The calf pad of a legrest is carried by a clamp that slides and turns on a tube. Without drag it would rattle and drop while being adjusted. This spring supplies the drag.

Measured from the tube's axis, with the clamp's middle as the lengthwise datum:

- Tube: 22 mm across, painted.
- Below it, across the clamp: a fixed bush 12 mm across, its axis 18.5 mm from the tube's axis. An M8 bolt holds it, through 8.4 mm holes in bush and clamp.
- Clamp: 80 mm long and 22.7 mm wide inside. Its round crown lies over the tube, 0.35 mm clear of it when the two are concentric.
- Press on the tube: about 30 N.
- The spring must stay in place by its own shape, and be dropped in by hand.
- Road salt, -20 to 50 °C; 20,000 a year.

Only 1.5 mm separates the bush from the tube, so the spring has to be thin there and find its travel lengthwise. A bowed strip does both.

It is 301 stainless strip, 0.8 mm thick and 22 mm wide, which leaves 0.7 mm in the clamp's width. The middle is a cradle of 6 mm radius that sits on the bush and keeps the spring from sliding out; it clears the tube by 0.7 mm. Two feet press the tube 26 mm either side, and their ends turn away from it, so they slide over the paint without digging in. The whole is about 62 mm long, inside the clamp's 80 mm.

Over the 52 mm between the feet the strip has a rate of about 60 N/mm, so 30 N takes 0.5 mm of travel. But the spring first pushes the clamp down until its crown rests on the tube, which uses up 0.35 mm. Before the bolt is tightened, the spring also pushes the bush down by the bolt's play, 0.2 mm in the bush and 0.2 mm in the clamp. Made as drawn, the feet would then end about 0.7 mm short of the tube and give no drag, so the legs must be formed 1.2 mm further toward the tube than drawn.

The other bends have a 4 mm inside radius, five thicknesses, which hard strip accepts. It is blanked and formed on a multi-slide.

The part in FreeCAD (millimetres):

```python
"""Leaf spring, drawn for a clamp concentric with the tube and without the legs' preload.

The origin is on the tube's axis at the clamp's middle; x runs along the tube,
and +z points to the bush, which is down in use.
"""

import FreeCAD as App
import Part
from FreeCAD import Vector

TUBE_D = 22
SLEEVE_D = 12
BOLT_Y = 18.5
LEAF_T, LEAF_W, LEAF_R = 0.8, 22, 4
TUBE_R = TUBE_D / 2
LEAF_FOOT, LEAF_CRADLE = TUBE_R + LEAF_T / 2, BOLT_Y - SLEEVE_D / 2 - LEAF_T / 2
LEAF_HALF = [(31, LEAF_FOOT + 1.4), (26, LEAF_FOOT - 0.2), (7, LEAF_CRADLE + 2.5)]
LEAF_LINE = [(-x, z) for x, z in LEAF_HALF] + [(0, LEAF_CRADLE - 0.6)] + LEAF_HALF[::-1]
LEAF_RADII = [LEAF_R + LEAF_T / 2] * 2 + [SLEEVE_D / 2 + LEAF_T / 2] + [LEAF_R + LEAF_T / 2] * 2
LEAF_TURNS = [1, -1, 1, -1, 1]  # 1 bends toward +z, -1 toward -z


def leaf_side(offset):
    """Corner points of the leaf line moved sideways by offset, with mitred bends."""
    points = [Vector(x, 0, z) for x, z in LEAF_LINE]
    normals = [
        Vector(a.z - b.z, 0, b.x - a.x).normalize() for a, b in zip(points, points[1:])
    ]
    normals = [normals[0]] + normals + [normals[-1]]
    side = []
    for p, n1, n2 in zip(points, normals, normals[1:]):
        side.append(p + (n1 + n2) * (offset / (1 + n1.dot(n2))))
    return side


top, bottom = leaf_side(LEAF_T / 2), leaf_side(-LEAF_T / 2)

profile = Part.Face(Part.makePolygon(top + bottom[::-1] + [top[0]]))
leaf = profile.translated(Vector(0, -LEAF_W / 2, 0)).extrude(Vector(0, LEAF_W, 0))

# concentric bends on both sides of the leaf
for side, offset in ((top, LEAF_T / 2), (bottom, -LEAF_T / 2)):
    for corner, radius, turn in zip(side[1:-1], LEAF_RADII, LEAF_TURNS):
        edge = min(leaf.Edges, key=lambda e: e.CenterOfMass.distanceToPoint(corner))
        leaf = leaf.makeFillet(radius - turn * offset, [edge])

result = leaf
Part.show(result)
```
